Round the hot tube block of a shaker goes a tray that seats the clear lid and sheds spills. Datum: the platen's top, at its middle.

- **Platen:** up to 100 °C, M3 threads at (±56, ±25), for pan-head screws on PTFE sealing washers, 7 across and 0.5 thick. An O-ring on a 103 × 75 mm line stands 0.35 proud.
- **Block:** 103.4 × 75.9, lower edges chamfered 3 mm; it is lowered in from above.
- **Lid:** 127 × 87 at its foot, 2 mm walls, standing 10.5 up. A gate mark lies mid-rear.
- **Lid clips:** three, at (63.5, 0) and (±40, 43.5), pressing with 2 N each. Their feet, 22 × 4.8, sit 7.5 up, each held by two 2.2 × 6.5 tapping screws, 2.3 inside the lid's face and 8.5 to either side of the clip's middle; the 12 mm springs reach 5.3 outside the lid.
- **Housing:** a fixed spill rim, 135.5 × 95.5 outside and 1.5 thick, tops out at +3. The floor round it is at −4.

The tray circles at 1.5 mm radius, at up to 1,800 rpm. It is wiped with ethanol. Annual quantity 2,000.

Glass-filled PBT stands 100 °C and ethanol, and moulding gives all the seats in one piece. Walls are 2 mm, and the broad rim is cored from below so that it doesn't sink.

The floor presses on the O-ring, which keeps liquid round the block from creeping out underneath. The screw holes lie outside it, and the PTFE washers seal them. The skirt hangs 2.5 mm below the platen's top. It overlaps the spill rim by 5.5 mm and stays 1.5 mm above the housing's floor. An outside of 144 × 109 mm keeps the skirt at least 1.1 mm off the rim all round the orbit.

The lid's seat has 0.2 mm of play a side at the ledge and widens by 4 mm a side at the top. This funnel draws the lid in against its clips. A pocket of 12 × 1.2 mm clears the gate mark.

Ribs 1.5 mm thick, with sloped ends, guide the block down to an opening that follows its chamfer. The clips stand in pockets, on moulded screw bosses. The block's funnel is cut through floor and ribs only. If it also shaved the rear clips' four bosses, the wall beside the 1.8 mm screw hole would be 0.7 mm at the top instead of 1.4 mm, and a tapping screw could split it. The whole bosses, 4.6 mm across at the top, still clear the block by over 0.8 mm. The front wall has a 42 mm notch.

The model, in FreeCAD:

```python
"""Tray."""

import math
import FreeCAD as App
import Part
from FreeCAD import Vector


def four(x, y):
    return [(i * x, j * y) for j in (-1, 1) for i in (-1, 1)]


DRAFT = 1
ROOT_R = 1
PLAY = 0.2
TRAY_HOLES = four(56, 25)
COLUMNS = 7
ROWS = 5
PITCH_X = 15
PITCH_Y = 15.5
SLIT_W = 1.6
BLOCK_W, BLOCK_D = COLUMNS * PITCH_X - SLIT_W, ROWS * PITCH_Y - SLIT_W
BLOCK_CHAMFER = 3
TRAY_W, TRAY_D, TRAY_Y, TRAY_R, TRAY_TOP, TRAY_WALL, SKIRT = 144, 109, 2.5, 4, 21, 2, 2.5
LEDGE, NOTCH_W, NOTCH_R = 10.5, 42, 7
LID_SEAT = ((LEDGE + 1.5, 0.05), (LEDGE + 5.5, 0.8), (TRAY_TOP, 4))  # height, widening: a funnel that draws the lid in against its clips
BLOCK_SEAT = ((0, -2.2), (0.5, -2.2), (BLOCK_CHAMFER, 0.3), (LEDGE, 2.6))  # height, room round the block: a funnel through floor and ribs
RIB_T, RIB_PITCH = 1.5, 34
LID_W = 127
LID_D = 87
LID_R = 3
LID_WALL = 2
LID_PLAY = 0.2
GATE_POCKET = (12, 1.2)  # width and depth of the seat's pocket behind the lid's gate mark
CLIPS = [  # x points away from the lid
    App.Placement(Vector(LID_W / 2, 0, 0), App.Rotation()),
    *[App.Placement(Vector(x, LID_D / 2, 0), App.Rotation(Vector(0, 0, 1), 90)) for x in (-40, 40)],
]
CLIP_W = 12
CLIP_OUT = 5.3
CLIP_SEAT, CLIP_ROOM, CLIP_FOOT, CLIP_HOLES = 7.5, 1.2, (-4.7, 0.1, 22), [(-2.3, -8.5), (-2.3, 8.5)]


def rectangle(width, depth, z, r=0):
    """The outline of a rectangle about the z axis, with corners of radius r."""
    x, y = width / 2 - r, depth / 2 - r
    corners = [Vector(x, y, z), Vector(-x, y, z), Vector(-x, -y, z), Vector(x, -y, z)]
    if not r:
        return Part.makePolygon(corners + corners[:1])
    arcs = [Part.makeCircle(r, c, Vector(0, 0, 1), 90 * i, 90 * i + 90) for i, c in enumerate(corners)]
    edges = []
    for i, arc in enumerate(arcs):
        following = arcs[(i + 1) % 4]
        edges += [arc, Part.makeLine(arc.Vertexes[-1].Point, following.Vertexes[0].Point)]
    return Part.Wire(edges)


def tapered(width, depth, z, height, taper, r=0):
    """A rectangle at z, extruded by height (down if negative). It narrows by the taper, or widens if that is negative."""
    more = -abs(height) * math.tan(math.radians(taper))
    end = rectangle(width + 2 * more, depth + 2 * more, z + height, r + more if r else 0)
    return Part.makeLoft([rectangle(width, depth, z, r), end], True, True)


def rod(d, low, high, x, y):
    return Part.makeCylinder(d / 2, high - low, Vector(x, y, low))


def funnel(width, depth, r, levels):
    return Part.makeLoft([rectangle(width + 2 * more, depth + 2 * more, z, r) for z, more in levels], True, True)


def edges_at(shape, z):
    return [e for e in shape.Edges if abs(e.CenterOfMass.z - z) < 0.001]


def tray_hollow(grow):
    """What is open from above: the lid's seat, the block's bay, the front notch and the pockets for the clips and the lid's gate mark."""
    seat = funnel(LID_W + 2 * (LID_PLAY + grow), LID_D + 2 * (LID_PLAY + grow), LID_R + grow, ((LEDGE - grow, 0), *LID_SEAT))
    bay = tapered(LID_W + 2 * (grow - LID_WALL), LID_D + 2 * (grow - LID_WALL), TRAY_WALL - grow, TRAY_TOP, -DRAFT, 2 + grow)
    hollow = seat.fuse(bay).removeSplitter()
    if grow:
        # where the bay's wall meets the underside of the seat
        inner = [
            e for e in edges_at(hollow, LEDGE - grow)
            if all(abs(v.X) < LID_W / 2 + 1 and abs(v.Y) < LID_D / 2 + 1 for v in e.Vertexes)
        ]
        hollow = hollow.makeFillet(ROOT_R / 2, inner)
    hollow = hollow.makeFillet(ROOT_R + grow, edges_at(hollow, TRAY_WALL - grow))

    gate = tapered(GATE_POCKET[0] + 2 * grow, 2 * (GATE_POCKET[1] + grow), LEDGE - grow, TRAY_TOP, -DRAFT)
    pockets = [gate.translated(Vector(0, LID_D / 2, 0))]

    for place in CLIPS:
        for low, high, width in (CLIP_FOOT, (0, CLIP_OUT + CLIP_ROOM, CLIP_W)):
            pocket = tapered(high - low + 2 * (PLAY + grow), width + 2 * (PLAY + grow), CLIP_SEAT - grow, TRAY_TOP, -DRAFT / 2)
            pockets.append(pocket.translated(Vector((low + high) / 2, 0, 0)).transformed(place.toMatrix()))

    half, top = NOTCH_W / 2 + grow, TRAY_TOP - grow
    points = [(-half, LEDGE - grow), (half, LEDGE - grow), (half + 0.5, top), (half + 10, top), (half + 10, top + 5), (-half - 10, top + 5), (-half - 10, top), (-half - 0.5, top)]
    outline = Part.makePolygon([Vector(x, 1 - LID_D / 2, z) for x, z in points + points[:1]])
    notch = Part.Face(outline).extrude(Vector(0, -12, 0))
    notch = notch.makeFillet(NOTCH_R - grow, [e for e in edges_at(notch, top) if abs(e.CenterOfMass.x) < half + 1])

    return hollow.multiFuse([*pockets, notch]).removeSplitter()


def tray_body(inset):
    top = TRAY_TOP - inset
    body = tapered(TRAY_W - 2 * inset, TRAY_D - 2 * inset, top, -(top + SKIRT), -DRAFT, TRAY_R - inset)
    body = body.translated(Vector(0, TRAY_Y, 0))
    if not inset:
        body = body.makeFillet(1, edges_at(body, top))
    return body


def tray_underside():
    """What is open from below. Its corners have a small radius, so that the rim above them doesn't sink."""
    room = tray_body(TRAY_WALL).cut(tray_hollow(TRAY_WALL)).removeSplitter()
    return room.makeFillet(ROOT_R / 2, edges_at(room, TRAY_TOP - TRAY_WALL))


def clip_screws():
    return [place.multVec(Vector(x, y, 0)) for place in CLIPS for x, y in CLIP_HOLES]


tray = tray_body(0).cut(tray_hollow(0)).cut(tray_underside())

wide = 4.6 / 2 + CLIP_SEAT * math.tan(math.radians(DRAFT))
posts = [Part.makeCone(wide, 4.6 / 2, CLIP_SEAT, p) for p in clip_screws()]

ribs = []  # ribs that guide the block down
for side in (-RIB_PITCH / 2, RIB_PITCH / 2):
    rib = tapered(RIB_T, LID_D - LID_WALL, TRAY_WALL, LEDGE - TRAY_WALL, DRAFT)
    ribs.append(rib.translated(Vector(side, 0, 0)))
    rib = tapered(LID_W - LID_WALL, RIB_T, TRAY_WALL, LEDGE - TRAY_WALL, DRAFT)
    ribs.append(rib.translated(Vector(0, side, 0)))

tray = tray.multiFuse(ribs).removeSplitter()
tray = tray.cut(funnel(BLOCK_W, BLOCK_D, 0.5, BLOCK_SEAT))
tray = tray.multiFuse(posts).removeSplitter()  # after the funnel, which would shave the rear clips' posts
for p in clip_screws():
    tray = tray.cut(rod(1.8, 1, CLIP_SEAT, p.x, p.y))
for x, y in TRAY_HOLES:
    tray = tray.cut(rod(3.4, 0, TRAY_WALL, x, y))

result = tray.removeSplitter()
Part.show(result)
```
